This long, thin shaft turns a robot's tool: it runs through a hollow shaft with a 12 mm bore and carries up to 3 Nm at as much as 2,000 rpm. From its rear end, a bearing with a 6 mm bore and 6 mm width lies at 0, and another at 570 mm; a wheel hub sits at 8 to 22 mm and a gear at 556 to 566 mm, both with 8 mm bores and 2 mm keyways; the hollow shaft surrounds it from 24 to 553 mm, and ends in a lip seal for a 10 mm shaft. Both ends lie in oil. The yearly need is 1,500.

Inside a 12 mm bore, 10 mm is as thick as the shaft can sensibly be: it leaves 1 mm all round. On bearings 570 mm apart, such a bar begins to whirl at about 3,700 rpm, well above its 2,000.

The price is wind-up. 3 Nm twist the 534 mm between the gears by about 0.02 rad, or a good degree. The gears that follow divide this before it reaches the tool, and I accept it.

The shaft is sawn from 42CrMo4 bar, 576 mm long, turned at both ends and ground. It steps down from 10 to 8 to 6 mm toward each end, so that every gear and bearing goes on from its own end and stops on a shoulder. A short cone at the front leads the lip seal on to the 10 mm part.

The 8 mm seats carry 2 × 2 mm keys, 8 mm long and 1.2 mm deep. Torsion there is about 30 MPa before the keyseat's notch.

CAD program (CadQuery, mm):

```python
"""Inner shaft, drawn along z. Its rear end, from which the brief counts, lies at z = 84, and its front end at z = 660."""

import cadquery as cq

KEYS = {8: (2, 2, 1.2)}  # DIN 6885: width, height, depth in the shaft
EDGE = 0.4
K5 = 0.006
P9 = -0.02
GEAR_FLOOR = 90
WRIST_GEAR_AT = {5: 626, 6: 640}
R6 = (6 + K5) / 2
R8 = (8 + K5) / 2
INNER_SHAFT = [  # (radius, level)
    (0, 84),
    (2.5, 84),
    (R6, 85),
    (R6, GEAR_FLOOR),
    (R8 - EDGE, GEAR_FLOOR),
    (R8, GEAR_FLOOR + EDGE),
    (R8, 106),
    (5 - EDGE, 106),
    (5, 106 + EDGE),
    (5, 638),
    (4.6, 640),
    (R8, 640),
    (R8, 654 - EDGE),
    (R8 - EDGE, 654),
    (R6, 654),
    (R6, 659),
    (2.5, 660),
    (0, 660),
]
INNER_KEYS = ((8, 99, 8), (8, WRIST_GEAR_AT[6] + 5, 8))  # shaft diameter, level of the middle, length


def key_body(d, at, length, fit=0):
    """A round-ended key, or its seat, where it lies in its shaft, on the +x side."""
    width, height, depth = KEYS[d]
    return (
        cq.Workplane("YZ", origin=(d / 2 - depth, 0, at))
        .slot2D(length + fit, width + fit, 90)
        .extrude(height)
    )


result = (
    cq.Workplane("XZ")
    .polyline(INNER_SHAFT)
    .close()
    .revolve(360, (0, 0, 0), (0, 1, 0))
)
for d, at, length in INNER_KEYS:
    result = result.cut(key_body(d, at, length, P9))
```
